- Cuts a grass trimmer's nylon line to length when it gets too long.
- Line: 1.6 mm thick, moving at 51 m/s, to be cut about 66 mm from the spindle.
- Datum: the axis of the M3 screw that holds the knife to a flat upright seat. Seen from the back of the seat, with the knife beyond it, the line arrives from the right.
- The spindle is upright, 16.5 mm to the right and 65.4 mm out from the seat.
- The line passes 5 mm below the datum.
- At the line's height the seat ends 5.5 mm to the right, but from 7.7 mm below the datum down it runs on to 29.5 mm. A wall stands 6 mm to the left and a ledge 11.6 mm below.
- An M3 lock nut bears on the knife.
- Wet grass and sand. 60,000 a year.

The line brings its own speed, so the knife only has to stand still and stay sharp. It is blanked from 0.8 mm strip of 420 stainless, hardened to 52 HRC and ground along one edge. 304 would resist rust better but can't be hardened that way.

The edge lies 8 mm right of the screw, 2.5 mm past the seat. The 30° bevel is 1.4 mm wide, so it stands free where the line passes. The sharp side lies at the seat's face, 66 mm from the spindle. The edge runs from 4 mm above the screw to 11.4 mm below, but stands free only down to 7.7 mm. That leaves 9 mm above the middle of the line and 2.7 mm below it. Any lower, a long line would rub along the seat before it met the knife.

One screw alone would let the knife turn when struck. Its left side therefore ends 0.1 mm from the wall and its foot 0.2 mm above the ledge, and these stop it.

CAD program (build123d, mm):

```python
"""Line knife. The origin lies on the screw's axis at the seat's face; x points right, y down and z away from the seat."""

import math
from build123d import *

CUT = Mode.SUBTRACT
FRONT = Plane.XZ


def rect(x0, x1, y0, y1, r=0):
    return [(x0, y0, r), (x1, y0, r), (x1, y1, r), (x0, y1, r)]


def outline(corners, grow=0.0, z=0.0):
    """A closed wire through anticlockwise corners (x, y, radius), moved outward by grow."""
    points, bends = [Vector(x, y, z) for x, y, _ in corners], []
    for k, (here, corner) in enumerate(zip(points, corners)):
        come, go = (here - points[k - 1]).normalized(), (points[(k + 1) % len(points)] - here).normalized()
        turn = math.atan2(come.cross(go).Z, come.dot(go))
        out = Vector(come.Y + go.Y, -come.X - go.X).normalized()
        here += out * (grow / math.cos(turn / 2))
        r = max(corner[2] + math.copysign(1, turn) * grow, 0.3) if corner[2] else 0
        reach = r * math.tan(abs(turn) / 2)
        bends.append((here - come * reach, here - out * math.copysign(r / math.cos(turn / 2) - r, turn), here + go * reach))
    edges = []
    for (a, b, c), following in zip(bends, bends[1:] + bends[:1]):
        edges += [Edge.make_three_point_arc(a, b, c)] if (a - c).length else []
        edges.append(Edge.make_line(c, following[0]))
    return Wire(edges)


def pegs(spots, d, z0, z1, draft=0.5, on=Plane.XY):
    """Round posts, or the pins that core holes: d across at z0, drawn in by the draft on their way to z1."""
    h, way = abs(z1 - z0), on.z_dir * math.copysign(1, z1 - z0)
    feet = [Plane(on.from_local_coords((x, y, z0)), x_dir=on.x_dir, z_dir=way) for x, y, *_ in spots]
    less = h * math.tan(math.radians(draft))
    return [Solid.make_cone(d / 2, d / 2 - less, h, foot) if draft else Solid.make_cylinder(d / 2, h, foot) for foot in feet]


def holes(spots, d, z0, z1, on=Plane.XY):
    return pegs(spots, d, z0, z1, 0, on)


KNIFE_T = 0.8
KNIFE_HOLE = 3.1
KNIFE_ANGLE = 30
KNIFE_PLAN = rect(-5.9, 8, -4, 11.4, 0.8)

edge, run = KNIFE_PLAN[1][0], KNIFE_T / math.tan(math.radians(KNIFE_ANGLE))
with BuildPart() as knife:
    add(Face(outline(KNIFE_PLAN)))
    extrude(amount=KNIFE_T)
    add(holes([(0, 0)], KNIFE_HOLE, 0, KNIFE_T), mode=CUT)
    with BuildSketch(FRONT):
        Polygon((edge, 0.05), (edge, KNIFE_T + 0.05), (edge - run, KNIFE_T + 0.05), align=None)
    extrude(amount=20, both=True, mode=CUT)

result = knife.part
```
